Three of these hold a circuit board over the end cover of a joint's motor, and seven joints make up one robot arm. The board's underside must stand 12 mm above the cover, because its encoder chips read a magnet ring with a gap of only 0.5 mm. Where the part goes in, the cover is 3.8 mm thick on the four large joints and 3 mm on the three small ones, where another part lies against its underside. Its holes are reamed to 3 mm. On top come the 1.6 mm board with 2.7 mm holes and a plastic cap. An M2.5 × 16 screw passes through both and reaches 4 mm below the board. The load is the board's weight and the pull of its plugs. At 2,000 arms a year, that makes 42,000.

The 12 mm height sets the encoder's gap, so it has to come from one turned length between two square shoulders. A 5 mm body gives the board a seat round its 2.7 mm hole and stands on the cover with a shoulder round the 3 mm hole.

Below it is a spigot of 3.03 mm, pressed in and bonded, so no nut or screw is needed under the cover. It is 2.8 mm long and ends 0.2 mm short of the thinner cover's underside, where it can't push on a neighbour, and 1 mm short of the thicker one's.

The top has an M2.5 thread 5.5 mm deep in a 7 mm hole, so the screw's 4 mm never reach the end of the thread. For 42,000 a year I choose free-cutting brass: it turns and taps quickly, and each rod comes off the bar complete.

CAD program (OpenSCAD, mm):

```openscad
// Spacer rod.

$fn = 96;

PITCH = 0.45;
DRILL_POINT = tan(31);
TIGHT = 0.01;
COVER_THICK = 3;
ROD_R = 2.5;
ROD_HIGH = 12;
ROD_SPIGOT = 3;
eps = 0.01;

// A blind tapped hole, entered at the origin and running down. tap: length of thread
module tapped_hole(d, depth, tap) {
    r = d / 2;
    core = r - PITCH / 2;
    rotate_extrude()
        polygon([
            [0, eps],
            [0, -depth - core * DRILL_POINT],
            [core, -depth],
            [core, -tap],
            [r, -tap],
            [r, eps]
        ]);
}

module spacer_rod() {
    spigot = ROD_SPIGOT / 2 + 1.5 * TIGHT;
    bottom = 0.2 - COVER_THICK;
    chamfer = 0.3;
    difference() {
        rotate_extrude()
            polygon([
                [0, bottom],
                [spigot - chamfer, bottom],
                [spigot, bottom + chamfer],
                [spigot, 0],
                [ROD_R, 0],
                [ROD_R, ROD_HIGH],
                [0, ROD_HIGH]
            ]);
        translate([0, 0, ROD_HIGH])
            tapped_hole(d = 2.5, depth = 7, tap = 5.5);
    }
}

spacer_rod();
```
